In each finger of our grabber, one arm turns the pull of the handle into curling. Put zero at its pivot, with x along the arm.

- Pivot: an M3 bolt clamps an 8 mm flanged collar to the arm's outer face, with washer and nut behind.
- Drive: an M3 screw at (-6.5, 16) clamps the arm to the end of a 6 mm pin. Spacer rings 13 mm across sit on that pin.
- Fingertip: it turns on a flanged collar at (41.5, 0), held by a 3 mm screw that reaches 5 mm past the arm's outer face.

The arm swings 58°. A fixed 3 mm screw point just enters its layer. Seen from the arm, the point lies at (13.7, 0.7) with the hand open and moves away below as it shuts.

The upper edge may touch the object held. Estimated worst load on the pivot: 190 N. Dry rooms, 1,000 a year, no tooling budget. The outer face must stay flat for the collars.

The arm is a flat plate with three holes, so sheet is the natural stock. I use 4 mm birch plywood, laser-cut. The fingertip's screw reaches 5 mm past the outer face, so it uses the whole thickness and its tip shows by 1 mm.

The pivot and the drive screw have close 3.1 mm holes, because both are clamped and nothing turns on them. The fingertip's screw cuts its own thread in a 2.2 mm pilot, drilled after cutting. The wood round it has a 5 mm radius, enough for the 8 mm flange.

The fixed screw point would hit the arm with the hand open. A notch of 3 mm radius in the lower edge, centred at (13.5, 0), lets it in. To make up for it, the upper edge stays high. It is one hollow curve of 80 mm radius from fingertip to drive hole, and it leaves 7.8 mm of wood above the notch. The hollow also suits a round object.

The part in build123d (millimetres):

```python
"""Rocker."""

import math
from build123d import *

SHEET = 4  # birch plywood, picked at 3.8 to 4.1
BOLT_HOLE_D = 3.1  # close on an M3 bolt
PILOT_D = 2.2  # drilled; a 3 mm tapping screw cuts its thread here
ORIGIN = Vector(0, 0)
ROCKER_PIN = Vector(-6.5, 16)
ROCKER_HEEL = Vector(41.5, 0)
RING_D = 13
ROCKER_RIM = [
    (ORIGIN, 5.5, 0),
    ((13.5, 0), -3, 0),  # notch: lets in the fixed screw point when the hand is open
    ((20.5, -3), 2, 0),
    (ROCKER_HEEL, 5, -80),  # gripping edge
    (ROCKER_PIN, RING_D / 2, 0),
]


def turned(point, angle):
    return point.rotate(Axis.Z, angle)


def heading(vector):
    return math.degrees(math.atan2(vector.Y, vector.X))


def meet(a, radius_a, b, radius_b, side):
    """Where two circles cross: left of the line from a to b (side 1), or right of it (-1)."""
    span = (b - a).length
    angle = math.degrees(math.acos((radius_a**2 + span**2 - radius_b**2) / (2 * radius_a * span)))
    return a + turned(Vector(radius_a, 0), heading(b - a) + side * angle)


def tangent_points(corner, following):
    """The two ends of the edge that leaves one round corner and runs into the next."""
    a, radius_a, sweep = Vector(corner[0]), corner[1], corner[2]
    b, radius_b = Vector(following[0]), following[1]
    if sweep:
        centre = meet(a, abs(sweep - radius_a), b, abs(sweep - radius_b), math.copysign(1, sweep))
        return a + (a - centre) * radius_a / (sweep - radius_a), b + (b - centre) * radius_b / (sweep - radius_b)
    outward = turned((b - a).normalized(), -math.degrees(math.acos((radius_a - radius_b) / (b - a).length)))
    return a + outward * radius_a, b + outward * radius_b


def outline(rim):
    """A sketch of tangent lines and arcs."""
    with BuildSketch() as sketch:
        with BuildLine():
            edges = []
            for corner, following in zip(rim, rim[1:] + rim[:1]):
                start, end = tangent_points(corner, following)
                edges.append(RadiusArc(start, end, -corner[2]) if corner[2] else Line(start, end))
            for corner, before, after in zip(rim, edges[-1:] + edges, edges):
                if corner[1]:
                    TangentArc(before @ 1, after @ 0, tangent=before % 1)
        make_face()
    return sketch.sketch


with BuildPart() as rocker:
    extrude(outline(ROCKER_RIM), SHEET)
    with Locations(ORIGIN, ROCKER_PIN):
        Hole(BOLT_HOLE_D / 2)
    with Locations(ROCKER_HEEL):
        Hole(PILOT_D / 2)

result = rocker.part
```
